A small lid should feel weightless as it is lifted and then stay open: its weight gives 13 N mm about the hinge when shut and almost nothing when open, 71.5° further. There is room round the 3 mm hinge shaft, between two lugs 7.9 mm apart, but a 2 mm pin in the lid passes close behind the shaft there and leaves 4.9 mm between itself and one lug; the fixed seat below and the lid's underside above are each 3.1 mm from the shaft's axis when shut, and the seat reaches 3.9 mm ahead of it. It has to last at least 40,000 openings, in dry use, and 20,000 a year are made.

The space round the shaft suits a torsion spring with one leg on the seat and one under the lid. It is wound from 0.5 mm spring steel wire to 3.5 mm inside, which leaves room on the shaft as the coils tighten.

About 7.4 turns take 4.4 mm of the 4.9 mm between the pin and the lug, and the legs bend like 0.2 of a turn more. The rate is 206,000 × 0.5⁴/(64 × 4 × 7.6) = 6.6 N mm per radian. Wound by 115° when shut it gives 13 N mm, and 5 N mm remain when open, which hold the lid there.

The stress when shut is 32 × 13/(π × 0.5³) = 1,060 MPa, or about 1,170 with the curvature of the coil; its life is to be tested. The legs are 3.8 mm long, splay 14° each, and land 3.2 mm ahead of the axis, inside the seat.

The part in CadQuery (millimetres):

```python
"""Lid spring."""

import cadquery as cq
from math import cos, radians, sin

HINGE_Z = 33.2
TAIL_STOP = 30.1
COIL_R = 2
COIL_WIRE = 0.5
COIL_PITCH = 0.52
COIL_SPLAY = 14
COIL_WRAP = 7.5 * 360 - 2 * COIL_SPLAY
LID_UNDER = 36.3


def coil_path():
    """The lid spring's wire: a leg in the deck's seat, the coils round the shaft, a leg under the lid."""
    a = radians(COIL_SPLAY)
    legs = [(reach - (COIL_R + COIL_WIRE / 2) * cos(a)) / sin(a) for reach in (HINGE_Z - TAIL_STOP, LID_UNDER - HINGE_Z)]
    helix = cq.Wire.makeHelix(COIL_PITCH, COIL_PITCH * COIL_WRAP / 360, COIL_R, lefthand=True)
    plane = cq.Plane(origin=(0, 0, 0), xDir=(0, sin(a), -cos(a)), normal=(-1, 0, 0))
    coil = helix.moved(plane.location).Edges()[0]
    ends = (coil.startPoint(), coil.endPoint())
    tips = [end + cq.Vector(0, -cos(a), way * sin(a)) * leg for end, way, leg in zip(ends, (-1, 1), legs)]
    return cq.Edge.makeLine(tips[0], ends[0]), coil, cq.Edge.makeLine(ends[1], tips[1])


path = cq.Wire.assembleEdges(coil_path())
spring = (
    cq.Workplane(cq.Plane(origin=path.positionAt(0), xDir=(1, 0, 0), normal=path.tangentAt(0)))
    .circle(COIL_WIRE / 2)
    .sweep(path, isFrenet=True, transition="transformed")
)

result = spring
```
